We need the ring that clamps a robot's shoulder reducer into its base; 400 a year.

Datum: the top face of the reducer's flange, on its axis.
- The flange is 159 mm across and 16 mm thick. The reducer's fixed body, 135 mm across, rises through the ring.
- Sixteen M6 screws on a 147 mm circle, the first at 11.25° from +x, pass down through the ring, then 32 mm of other parts, into the base. At 10 N·m each pulls about 8.3 kN.
- A 5 mm dowel at (0, −73.5) stands 10 mm proud. It must not fight the 135 mm centring.
- A 6 mm pin comes down at (−73, 0) to set the joint to zero.
- The base has a 166 mm recess, its floor 17 mm below the datum. The flange's edge shows above the base in front and should be covered.
- The arm turns 42 mm above the datum. A striker sweeps outside radius 90, from 14 mm up.

Dry hall, some dust.

The ring has two jobs: spread sixteen screw heads and hide a flange. Both are round, so I turn it from 6061-T6 tube, 165 mm across, then drill it.

A solid floor, 23 mm thick, lies on the flange and is centred by its 135 mm bore. With the 32 mm below it the screws clamp 55 mm, nine diameters, and so keep their stretch. Under a head the pressure is 8300 N / 44 mm² = 190 MPa, which this alloy bears.

Above the floor a 12 mm deep trough hides the 6 mm heads. The top ends at 35 mm, 7 mm below the arm, and the rim stays 7.5 mm inside the striker's path. Below, a thin skirt covers the flange's edge and ends 0.5 mm above the recess's floor, so the clamping force goes only through the flange.

The dowel's hole is 5.2 mm, so the bore alone centres. The zeroing hole is reamed to 6 mm.

The part in FreeCAD (millimetres):

```python
"""Shoulder ring."""

import FreeCAD as App
import Part
from FreeCAD import Vector
from math import cos, hypot, radians, sin

LEAD_IN = 0.5
CLEAR = {3: 3.4, 4: 4.5, 5: 5.5, 6: 6.6, 8: 9, 10: 11}


def polar(radius, angle):
    return radius * cos(radians(angle)), radius * sin(radians(angle))


def circle_of(diameter, count, start=0):
    return [polar(diameter / 2, start + 360 * k / count) for k in range(count)]


SEAT_Z = 199
SKIRT_Z = 214
SKIRT_GAP = 0.5


class Reducer:
    """A cycloidal reducer with two angular contact bearings. Origin in the middle of its input face, +z toward its output."""

    def __init__(self, flange_d, flange_h, body_d, bolt, bolt_circle):
        self.flange_d = flange_d
        self.flange_h = flange_h
        self.body_d = body_d
        self.bolt = bolt
        self.bolts = circle_of(bolt_circle, 16, 11.25)
        self.dowel = (0, -bolt_circle / 2)


SIZE_42 = Reducer(flange_d=159, flange_h=16, body_d=135, bolt=6, bolt_circle=147)  # bears a tilt of 1660 N m, and 3320 for a moment
FLANGE_T = 16
RING_DOWEL_D = 5.2  # the shoulder ring's bore centres it, so its dowel has room; the zero is calibrated once it is screwed down
ZERO_PIN_D = 6
ZERO_PIN_R = 73
SHOULDER_RING_D, SHOULDER_RING_Z, RING_TROUGH = 165, 266, (159, 12)
REDUCER_Z = SEAT_Z + FLANGE_T
RING_Z = REDUCER_Z + SIZE_42.flange_h
SHOULDER_ZERO = (-ZERO_PIN_R, 0)


def chamfered(points):
    """A run of (r, z); a third number puts a chamfer of that size on the corner. It starts and ends on a face."""
    out = []
    for k, (r, z, *size) in enumerate(points):
        if not size:
            out.append((r, z))
            continue
        for r1, z1, *_ in (points[k - 1], points[k + 1]):
            step = size[0] / hypot(r1 - r, z1 - z)
            out.append((r + (r1 - r) * step, z + (z1 - z) * step))
    return out


def outlines(outside, inside):
    """Outer and inner contour of a turned piece, both with z rising and with their chamfers."""
    return chamfered([inside[0][:2], *outside, inside[-1][:2]])[1:-1], chamfered([outside[0][:2], *inside, outside[-1][:2]])[1:-1]


def half_section(outside, inside):
    outer, inner = outlines(outside, inside)
    points = [Vector(r, 0, z) for r, z in outer + inner[::-1]]
    return Part.Face(Part.makePolygon(points + points[:1]))


def plain(d, z0, z1, edge=LEAD_IN):
    return [(d / 2, z0, edge), (d / 2, z1, edge)]


def bore(d, depth, spot, z):
    """A flat-bottomed hole, down from the location."""
    x, y = spot
    return Part.makeCylinder(d / 2, depth, Vector(x, y, z - depth))


RING_TOP, RING_SKIRT = SHOULDER_RING_Z - RING_Z, SKIRT_Z + SKIRT_GAP - RING_Z
SKIRT_BORE, RING_FLOOR = SIZE_42.flange_d + SKIRT_GAP, RING_TOP - RING_TROUGH[1]
SHOULDER_RING = (
    [(SHOULDER_RING_D / 2, RING_SKIRT, LEAD_IN), (SHOULDER_RING_D / 2, RING_TOP, 1)],
    [(SKIRT_BORE / 2, RING_SKIRT, LEAD_IN), (SKIRT_BORE / 2, 0), *plain(SIZE_42.body_d, 0, RING_FLOOR), (RING_TROUGH[0] / 2, RING_FLOOR), (RING_TROUGH[0] / 2, RING_TOP, LEAD_IN)],
)

part = half_section(*SHOULDER_RING).revolve(Vector(0, 0, 0), Vector(0, 0, 1), 360)
holes = [bore(CLEAR[SIZE_42.bolt], RING_FLOOR, spot, RING_FLOOR) for spot in SIZE_42.bolts]
holes.append(bore(RING_DOWEL_D, RING_FLOOR, SIZE_42.dowel, RING_FLOOR))
holes.append(bore(ZERO_PIN_D, RING_FLOOR, SHOULDER_ZERO, RING_FLOOR))

result = part.cut(holes)
Part.show(result)
```
